- Supports the metal tray carrier above the forearms of a robot, and takes its screws.
- Stands on top of a level 20 × 20 mm steel tube with 3 mm corner radii. The tube's top is 918 mm above the floor.
- The carrier is 4 mm sheet with its underside at 937 mm. An M5 × 12 screw comes down through it.
- Two posts on each forearm, 65 mm apart.
- Load: with 10 kg at the tray's front edge, a rear post may be pulled upward with 230 N.
- Food and drink get spilled above it. The carrier comes off now and then for repair.
- 400 a year.

The gap from tube to carrier is 19 mm, and that is the post's length. It has to be welded to the tube, so I make it of mild steel, sawn from 14 mm bar and finished on the lathe.

The diameter comes from the tube. Between its 3 mm corners the top is flat for just 14 mm, so the post stands on it fully and the weld runs round its foot.

I tap M5 right through, which leaves no blind bottom for chips. The screw passes the 4 mm sheet and holds in 8 mm of steel thread. A pull of 230 N puts only 16 MPa on the screw's 14.2 mm² section. The top edge has a 0.5 mm bevel.

CAD program (build123d, mm):

```python
"""Palm post. Its foot stands on z = 0, which is the tube's top, 918 mm above the floor."""

from build123d import *

FOREARM_Z = 908
UPPER_TRAY = (424, 334, 22, 30)
UPPER_Z = 966
PAD = (30, 36, 3)
TUBE = 20
PALM_POST_D = 14
STRAP_T = 4
CARRIER_Z = UPPER_Z - UPPER_TRAY[2] - PAD[2]
LOW = (Align.CENTER, Align.CENTER, Align.MIN)
HIGH = (Align.CENTER, Align.CENTER, Align.MAX)


def tapped_post(d, long, deep):
    with BuildPart() as post:
        Cylinder(d / 2, long, align=LOW)
        chamfer(post.edges().sort_by(Axis.Z)[-1], 0.5)
        with Locations((0, 0, long)):
            Cylinder(2.5, deep, align=HIGH, mode=Mode.SUBTRACT)  # M5
            Cylinder(2.1, deep + 3, align=HIGH, mode=Mode.SUBTRACT)
    return post.part


long = CARRIER_Z - STRAP_T - FOREARM_Z - TUBE / 2

result = tapped_post(PALM_POST_D, long, long)
```
